Second of three compound gears in a servo; it turns on a pin that stands in a plastic tower. Heights are from the gearbox floor.

- Tower: Ø6 at the floor, tapering to Ø5.9 at its top, at 6.6. Pin: Ø1.5, from there up to a bush face at 11.5.
- Driven by a 14-tooth pinion, module 0.25, shift +0.65, at heights 1.25 to 3.35 and 8.75 mm away; 4:1 reduction. That distance may scatter by about 0.1 mm.
- Drives a 41-tooth wheel, module 0.35, shift -0.45, at 8.4 to 11.0, also 8.75 mm away; reduction 41:9.
- Another wheel turns below height 1.25, and a Ø7 pinion on the neighbouring pin starts at 3.4.
- 0.3 N·m at stall, 0.1 lasting, about 600 rpm, greased.
- The maker can't grind bores under 3 mm.
- 20,000 a year.

The input mesh lies beside the tower and the output mesh above it, so a bell over the tower joins the two. The ratios give 56 teeth below and 9 above.

A hob couldn't run out where the small pinion meets the bell's roof, so wheel, bell and pinion are moulded in one from 16MnCr5 powder and case-hardened. The bore can't be ground; it is broached to Ø1.52 before hardening.

The bell is Ø8.6 at its foot with a wall of about 1.05 mm, and clears the tower by over 0.2 mm. Its 1.2 mm roof and the pinion together give 4.4 mm of full bore on the pin, which keeps the wide wheel from tilting. The wheel is 1.2 mm thick, to pass between its neighbours above and below. Its teeth are long, with an addendum of 1.15 modules, so that they stay in mesh when the centres scatter.

The model, in build123d:

```python
"""Second gear. A bell over the tower joins wheel and pinion.

Z = 0 is the wheel's underside, 1.8 above the gearbox floor.
"""

from collections import namedtuple
from math import acos, asin, cos, hypot, pi, radians, sin, sqrt, tan
from build123d import *

DRAFT = 0.5
LEAD_IN = 0.3
Gear = namedtuple("Gear", "module teeth shift addendum fillet", defaults=[0.38])  # the root fillet, in modules, is that of ISO 53
WHEEL_2 = Gear(0.25, 56, -0.8, 1.15)
PINION_2 = Gear(0.35, 9, 0.45, 0.9)
PRESSURE_ANGLE, BACKLASH = 20, 0.02  # each gear's teeth are that much thinner


def tip_radius(gear):
    return gear.module * (gear.teeth / 2 + gear.addendum + gear.shift)


GEAR_CLEAR = 0.25  # round the tower, at the bell's foot
WHEEL_2_H = 1.2
BELL_D = 8.6
BELL_H = 6.1
BELL_ROOF = 1.2
GEAR_2_H = 9.6
TOWER_PIN_D = 1.5
GEAR_PLAY = 0.02
TOWER_D = 6
ON_BASE = (Align.CENTER, Align.CENTER, Align.MIN)


def level(z):
    return Plane.XY.offset(z)


def polar(radius, angle):
    return Vector(radius * cos(angle), radius * sin(angle))


def teeth(gear, z):
    """The outline of an involute spur gear, its flanks blended into the root circle; one tooth points along +X."""
    m, count, shift, blend = gear.module, gear.teeth, gear.shift, gear.fillet * gear.module
    alpha = radians(PRESSURE_ANGLE)
    base, tip, root = m * count / 2 * cos(alpha), tip_radius(gear), m * (count / 2 - 1.25 + shift)

    def half(r):
        """Half the angle that a tooth takes up at that radius."""
        roll = acos(base / max(r, base))
        return (pi / 2 + 2 * shift * tan(alpha) - BACKLASH / m) / count + tan(alpha) - alpha - tan(roll) + roll

    # A fillet leaves the flank at the radius foot, and meets the root circle at the angle heel from the tooth's middle
    centre = root + blend
    foot, heel = sqrt(centre ** 2 - blend ** 2), half(base) + asin(blend / centre)
    if foot > base:
        foot, heel = hypot(base, sqrt(centre ** 2 - base ** 2) - blend), half(centre) + blend / base
    start = max(base, foot)
    radii = [start + (tip - start) * (k / 4) ** 1.5 for k in range(5)]
    pitch, edges = 2 * pi / count, []
    for a in (k * pitch for k in range(count)):
        for side in (-1, 1):
            edges.append(Edge.make_spline([polar(r, a + side * half(r)) for r in radii]))
            if foot < base:
                edges.append(Edge.make_line(polar(foot, a + side * half(foot)), polar(base, a + side * half(base))))
            edges.append(Edge.make_tangent_arc(polar(root, a + side * heel), polar(1, a + side * (heel - pi / 2)), polar(foot, a + side * half(foot))))
        edges.append(Edge.make_three_point_arc(polar(tip, a - half(tip)), polar(tip, a), polar(tip, a + half(tip))))
        edges.append(Edge.make_three_point_arc(polar(root, a + heel), polar(root, a + pitch / 2), polar(root, a + pitch - heel)))
    return level(z) * Face(Wire(edges))


def lead_in(z, d, way, size=LEAD_IN, x=0):
    """What a chamfer takes from the mouth of a bore that begins at Z = z and runs that way along Z."""
    with BuildPart() as cone:
        with Locations(Plane((x, 0, z), z_dir=(0, 0, way))):
            Cone(d / 2 + size, d / 2 - size, 2 * size, align=ON_BASE)
    return cone.part


stock = 0.0

wheel, pinion, bore = teeth(WHEEL_2, 0), teeth(PINION_2, BELL_H), TOWER_PIN_D + GEAR_PLAY
mouth = lead_in(BELL_H - BELL_ROOF, bore, 1)
with BuildPart() as gear:
    extrude(wheel, amount=WHEEL_2_H, dir=(0, 0, 1))
    with BuildSketch():
        Circle(BELL_D / 2)
    extrude(amount=BELL_H, taper=2 * DRAFT)
    fillet(gear.edges().group_by(Axis.Z)[-1], 0.6)
    with BuildSketch():
        Circle(TOWER_D / 2 + GEAR_CLEAR)
    extrude(amount=BELL_H - BELL_ROOF, taper=2 * DRAFT, mode=Mode.SUBTRACT)
    extrude(pinion, amount=GEAR_2_H - BELL_H, dir=(0, 0, 1))
    Hole(bore / 2 - stock)
    add(mouth, mode=Mode.SUBTRACT)

result = gear.part
```
